Keep fingers away from a robot's lift carriage, which runs behind a spare switch opening in its connector panel.

Datum: the opening's centre, on the panel's rear face; mm.

- The opening is 36 square and stays empty.
- Two M3 countersunk screws come through the panel 39 above the centre, 14 apart. The panel ends 44 above the centre.
- A switch fills the space from 25 to the left.
- The carriage's parts pass 17.5 behind the panel.
- A finger pushing with 50 N anywhere in the opening must not reach them or bend the guard for good.
- It is seen through the opening.
- One for each robot, 300 a year.

A sheet with one offset does this, laser cut and bent from 2.5 mm 5052-H32, which takes the bends well. It is anodised black, so the opening looks dark.

The shield is 40 x 42 mm and overlaps the opening by 2 mm at the sides and 3 mm above and below. It stands 6 mm behind the panel, a gap too narrow for a finger to go round the edge. With its thickness it takes 8.5 of the 17.5 mm, so 9 mm stay free to the carriage.

A tab 26 mm wide carries it from the two screws above, and a slope of 35° joins the two levels. The worst push, at the opening's lower edge, acts 57 mm below the screws: 2,850 N mm. Beside their holes 20 mm³ of section modulus remain, so up to 143 MPa, still to be tested. The sheet yields at about 190. One of 2 mm would keep only 12.8 mm³ there and see 223 MPa, so it would miss the 50 N by 17% and might stay slightly bent. The tip gives roughly 1.5 mm, well short of the carriage.

Panel, tab and nut make 3 + 2.5 + 2.4 = 7.9 mm, which screws of 8 mm would barely fill. The panel's designer is asked for screws 10 mm long.

The part in build123d (millimetres):

```python
"""Finger guard. Stands behind the unused switch opening, in front of the moving carriage.

x runs across from the panel's middle, y up from the robot's underside, z outward from the panel's front face;
the brief's datum lies at (22, 320, -3).
"""

import math
from build123d import *

PANEL_TOP = 364
PANEL_T = 3
PANEL_HEAD_SCREW_Y = 359
SWITCH_X = 22
SWITCH_Y = 320
GUARD_T = 2.5  # 2 would yield beside the screws at 50 N
GUARD_SIZE = (40, 42)  # width, height
GUARD_TAB_W = 26
GUARD_FOLD_Y = 352
GUARD_DEPTH = 6
GUARD_ANGLE = 35
GUARD_SCREW_STEP = 7
CLEARANCE = {2: 2.4, 2.5: 2.9, 3: 3.4, 4: 4.5, 5: 5.5, 6: 6.6}
UP = (0, 0, 1)
HANGING = (Align.CENTER, Align.CENTER, Align.MAX)
CUT, BOTH = Mode.SUBTRACT, (-1, 1)


def facing(way, *points):
    """Places on a face that looks along way."""
    return [Location(Plane(point, z_dir=way)) for point in points]


def level(z, points, way=UP):
    return facing(way, *[(x, y, z) for x, y in points])


def prism(sketch, z0, z1, mode=Mode.ADD):
    extrude(Pos(0, 0, z0) * sketch, amount=z1 - z0, dir=UP, mode=mode)


def drill(places, d, depth):
    with Locations(*places):
        Cylinder(d / 2, depth, align=HANGING, mode=CUT)


def rounded(w, h, r, at=(0, 0)):
    with BuildSketch() as section:
        with Locations(at):
            RectangleRounded(w, h, r)
    return section.sketch


GUARD_HOLES = [(SWITCH_X + side * GUARD_SCREW_STEP, PANEL_HEAD_SCREW_Y) for side in BOTH]

t, near, far, foot = GUARD_T, -PANEL_T, -PANEL_T - GUARD_DEPTH, SWITCH_Y - GUARD_SIZE[1] / 2
low, setback = GUARD_FOLD_Y - GUARD_DEPTH / math.tan(math.radians(GUARD_ANGLE)), t * math.tan(math.radians(GUARD_ANGLE / 2))
front, back = [(GUARD_FOLD_Y, near), (low, far)], [(low + setback, far - t), (GUARD_FOLD_Y + setback, near - t)]
with BuildPart() as guard:
    with BuildSketch(Plane.YZ.offset(SWITCH_X)) as fold:
        Polygon((PANEL_TOP, near), *front, (foot, far), (foot, far - t), *back, (PANEL_TOP, near - t), align=None)
        for corner, radius in zip(front + back, (2 * t, t, 2 * t, t)):
            fillet(fold.vertices().sort_by_distance((*corner, 0))[0], radius)
    extrude(amount=GUARD_TAB_W / 2, both=True)
    prism(rounded(*GUARD_SIZE, 2, (SWITCH_X, SWITCH_Y)), far - t, far)
    drill(level(near, GUARD_HOLES), CLEARANCE[3], t)

result = guard.part
```
